A pool robot is charged through a barrel socket in its underside, and this piece keeps water out of the socket at 2 m depth, yet comes out with wet fingers before every charge. From the socket's face, its flange is 15.5 mm across and 2 mm thick, its mouth is 6.3 mm wide and 10 mm deep, and a 2 mm centre pin begins 1 mm down. No more than 3 mm may stand out from the face, the nearest neighbour is a wall 24 mm from the socket's axis, and 50,000 pieces a year go into chlorinated water.

The seal belongs in the mouth, where the water's pressure pushes the plug further in. Silicone is soft enough to seal on a plain bore and stands chlorine; it is pressed in a two-part mould.

The stem is 6.9 mm across in the 6.3 mm mouth, so it is squeezed by 0.3 mm all round. It reaches 5 mm in, with a tapered end to start it. Its bore is 4 mm wide, because silicone keeps its volume. A 2.6 mm bore would clear the 2 mm centre pin only until the stem is squeezed: the stem's section of 32.1 mm² would have just 28.0 mm² between mouth and pin, so it would close on the pin and move stiffly. The 4 mm bore leaves 24.8 mm² of silicone, which stays 0.4 mm off the pin all round. At 3.6 mm that gap would be 0.1 mm, and a stem 0.1 mm too wide with a bore 0.1 mm too narrow would use it up.

A cap 19 mm across covers the flange and stands out 2 mm, within the 3 mm allowed. Its skirt goes 1.8 mm down round the flange and stops short of the flange's foot, so the cap seats on the face first. A tab, 8 mm wide and 1.2 mm thick, reaches 7 mm beyond the cap for the fingers. The mould parts at the tab, which keeps flash off the sealing stem.

The model, in CadQuery:

```python
"""Port plug. Over the charging socket's face, which lies at z = 0."""

import cadquery as cq

PORT_FLANGE, PORT_MOUTH = (15.5, 2), 6.3  # barrel socket 5.5 x 2.1

r, stem, bore = PORT_FLANGE[0] / 2, PORT_MOUTH / 2 + 0.3, 2  # radii; the bore clears the socket's 2 mm pin even when the stem is squeezed
plug = (
    cq.Workplane("XZ")
    .polyline([
        (0, 2), (r + 1.2, 2), (r + 1.8, 1.4), (r + 1.8, -1.8), (r + 0.05, -1.8), (r + 0.05, 0),
        (stem, 0), (stem, -4.2), (stem - 0.7, -5), (bore, -5), (bore, 0), (0, 0),
    ])
    .close()
    .revolve(360, (0, 0), (0, 1))
)
tab = cq.Workplane("XY").center(0, r + 4).rect(8, 10).extrude(1.2).edges("|Z").fillet(3)  # pull tab

result = plug.union(tab)
```
